Behind the last motor of a robot's wrist, cables and an earth terminal lie in an open end. Close it.

Datum: the centre of the wrist body's rear face, which is 32 mm behind the bend axis. The bend axis is level; "up" is square to it.
- Rear face: 60 across, with a 43 opening. The motor's end is 1.5 inside it, and leads curl behind the motor.
- M3 threads 26 above and 26 below the centre.
- An earth screw sits 25.5 to the left. With its terminal it stands 2.9 proud; the terminal is 6 wide and points 7 toward the centre.
- The wrist swings between two cheeks 64 apart. Anything behind must stay within 70 of the bend axis.
- Dust and light knocks; opened only for repairs.
- 100 a year, without a mould.

A 60 mm disc matches the wrist's rear face and clears each cheek by 2 mm. I make it 7 mm thick. Its rounded corner then swings at about 48 mm from the bend axis, well inside the 70 allowed.

The thickness is used on both sides. Behind the motor a recess 41 across and 4 deep gives the leads 5.5 mm altogether and leaves a 3 mm wall. The M3 heads sink into 3.5 mm counterbores, so nothing stands out to catch a hose.

The earth terminal would hold the cap off its seat, so it gets its own pocket, 6.6 wide and 3.3 deep.

Recess, pocket and counterbores cost nothing extra in printed PA12, and no tool is needed. The outer edge is rounded by 3 mm, and the cap is painted.

The model, in FreeCAD:

```python
"""Wrist cap. The origin is on the bend axis, 32 ahead of the centre of the wrist body's rear face; x points forward, y to the left and z up."""

import FreeCAD as App
import Part
from FreeCAD import Vector

WRIST_HALF = 30
WRIST_BACK = -32
CAP_T = 7
COVER_WALL = 3
CAN = 41
CLEARANCE = 3.4
SINK = 6
GRIP = 3.5  # what the cap's screws clamp
CAP_SCREWS = (26, -26)
WRIST_EARTH = Vector(WRIST_BACK, 25.5, 0)  # under the cap

AHEAD = Vector(1, 0, 0)
BEHIND = Vector(-1, 0, 0)
outside = WRIST_BACK - CAP_T

part = Part.makeCylinder(WRIST_HALF, CAP_T, Vector(WRIST_BACK, 0, 0), BEHIND)
rim = [e for e in part.Edges if abs(e.CenterOfMass.x - outside) < 0.01]
part = part.makeFillet(3, rim)

part = part.cut(Part.makeCylinder(CAN / 2, CAP_T - COVER_WALL, Vector(WRIST_BACK, 0, 0), BEHIND))

# room for the earth lug
r = 3.3
a = WRIST_EARTH + Vector(0, 0, -r)
b = WRIST_EARTH + Vector(0, r, 0)
c = WRIST_EARTH + Vector(0, 0, r)
d = c + Vector(0, -7, 0)
e = WRIST_EARTH + Vector(0, -7 - r, 0)
f = a + Vector(0, -7, 0)
lug = Part.Wire([
    Part.Arc(a, b, c).toShape(),
    Part.LineSegment(c, d).toShape(),
    Part.Arc(d, e, f).toShape(),
    Part.LineSegment(f, a).toShape(),
])
part = part.cut(Part.Face(lug).extrude(BEHIND * 3.3))

for z in CAP_SCREWS:
    head = Vector(outside, 0, z)
    part = part.cut(Part.makeCylinder(CLEARANCE / 2, CAP_T, head, AHEAD))
    part = part.cut(Part.makeCylinder(SINK / 2, CAP_T - GRIP, head, AHEAD))

result = part.removeSplitter()
Part.show(result)
```
